A foam-cored drone wing changes from a large root tube to a slimmer outer tube partway along its starboard panel, and this rib joins the tubes and the two cores, four times a year. Measured from the tube axis at the rib's inboard face, the root tube (38 mm outside, 35.2 mm bore) ends at that face, the 22 mm outer tube can reach 117 mm inboard of it, and the outer core begins 12 mm outboard. The wing section there has a 375 mm chord starting 93 mm ahead of the axis, is 15 % thick with 2 % camber, 3° nose-up, and its fixed part ends 161 mm aft; both cores have key pockets 12 mm long, 8 mm high and 12 mm deep, 85 mm aft, and a cable channel passes 36 mm aft and 4 mm down. At 4 g the outer wing bends the joint with 114 N m.

The bending moment has to pass from a 22 mm tube into a 35.2 mm bore, so the rib grows a spigot 120 mm long. It is 34.8 mm outside and bored 22.4 mm, which leaves 0.2 mm all round for epoxy on both faces.

Over the 117 mm overlap, the peak bearing pressure is about 6 × 114,000 / (117² × 22) = 2.3 MPa, low for PA12. Sintering makes the spigot and the tapered wing profile in one piece without tooling.

The plate is 12 mm thick and follows the section up to the fixed core's rear edge. A key on each face, 11.6 by 7.6 mm and 6.5 mm long, stops the cores turning about the tubes. A 14 mm hole passes the cables. Five more holes, 18 to 34 mm, take out material that the joint does not need, and a chamfer starts the spigot into its tube.

The part in CadQuery (millimetres):

```python
"""Right middle rib. X runs aft, y outboard and z up; the tube axis meets the rib's inboard face at (160, 644, 0)."""

from math import atan, copysign, degrees, radians, sqrt, tan
import cadquery as cq


class Panel:
    """A straight-tapered flying surface along +y: a NACA four-digit section ahead of the hinge line, flat faces behind it."""

    def __init__(self, nose, chord, span, thick, hinge, camber=0, incidence=0, hinge_z=0):
        self.nose = nose  # x of the leading edge at root and tip
        self.chord = chord  # at root and tip
        self.span = span
        self.thick = thick  # this and the next two as shares of the chord
        self.hinge = hinge
        self.camber = camber
        self.incidence = incidence
        self.hinge_z = hinge_z

    def station(self, y):
        """Leading edge and chord at y."""
        return [root + (tip - root) * y / self.span for root, tip in (self.nose, self.chord)]

    def skin(self, y, s):
        """X and z of a point of the skin: s squared is its share of the chord, and s is negative on the lower side."""
        nose, chord = self.station(y)
        u = s * s
        half = 5 * self.thick * (0.2969 * abs(s) - 0.126 * u - 0.3516 * u**2 + 0.2843 * u**3 - 0.1015 * u**4)
        mean = 4 * self.camber * u * (1 - u) - u * tan(radians(self.incidence))
        return nose + chord * u, chord * (mean + copysign(half, s))

    def height(self, x, y, side):
        nose, chord = self.station(y)
        return self.skin(y, side * sqrt((x - nose) / chord))[1]

    def hinge_x(self, y):
        nose, chord = self.station(y)
        return nose + self.hinge * chord

    def hinge_place(self, y):
        """On the hinge line, with y along it."""
        sweep = degrees(atan((self.hinge_x(0) - self.hinge_x(self.span)) / self.span))
        return cq.Workplane("XY", origin=(self.hinge_x(y), y, self.hinge_z)).transformed(rotate=(0, 0, sweep))


WIDE_FIT = 0.4  # play of the long bonded fits, on the diameter; also the thickest line that epoxy takes
SLEEVE, OUTER_SPAR = (38, 35.2, 644), (22, 19, 1050)
SPAR_X = 160
WING = Panel((45, 100), (460, 250), 1590, 0.15, 0.68, 0.02, 3, -7.5)
HINGE_GAP = 1
KEY = (11.6, 6.5, 7.6)
WING_KEY_X = 245
MID_RIB_Y = 644
MID_RIB_T = 12
SPIGOT_L = 120
WING_LEAD_X = 196
WING_CHANNEL_DEEP = 8
LEAD = 0.8


def wing_rib(y, thick):
    """It ends where the cores end."""
    steps = [sqrt(WING.hinge) * k / 12 for k in range(-12, 13)]
    rib = (
        cq.Workplane("XZ", origin=(0, y, 0))
        .spline([WING.skin(y, s) for s in steps], parameters=steps)
        .close()
        .workplane(offset=-thick)
        .spline([WING.skin(y + thick, s) for s in steps], parameters=steps)
        .close()
        .loft(ruled=True)
    )
    end = WING.hinge_place(y).center((5 - HINGE_GAP) / 2, thick / 2).box(5 + HINGE_GAP, thick + 10, 100)
    return rib.cut(end)


def make_right_middle_rib():
    """Joins the two cores; its spigot leads the outer spar's load into the sleeve."""
    spigot = (
        cq.Workplane("XZ", origin=(SPAR_X, MID_RIB_Y, 0))
        .circle((SLEEVE[1] - WIDE_FIT) / 2)
        .extrude(SPIGOT_L)
        .faces("<Y")
        .edges()
        .chamfer(1)
    )
    # a key stands out of each face, into the end of a core
    keys = cq.Workplane("XY", origin=(WING_KEY_X, MID_RIB_Y + MID_RIB_T / 2, 0)).box(
        KEY[0], MID_RIB_T + 2 * KEY[1], KEY[2]
    )
    bore = OUTER_SPAR[0] + WIDE_FIT
    rib = (
        wing_rib(MID_RIB_Y, MID_RIB_T)
        .union(spigot)
        .union(keys)
        .copyWorkplane(cq.Workplane("ZX", origin=(SPAR_X, MID_RIB_Y + MID_RIB_T, 0)))
        .cskHole(bore, bore + 2 * LEAD, 90)
    )

    holes = [(WING_LEAD_X, -WING_CHANNEL_DEEP / 2, 14)]
    for x, d in ((90, 20), (120, 32), (221, 28), (272, 34), (304, 18)):
        holes.append((x, (WING.height(x, MID_RIB_Y, 1) + WING.height(x, MID_RIB_Y, -1)) / 2, d))
    for x, z, d in holes:
        rib = rib.cut(cq.Workplane("XZ", origin=(x, MID_RIB_Y, z)).circle(d / 2).extrude(-MID_RIB_T))
    return rib


result = make_right_middle_rib()
```
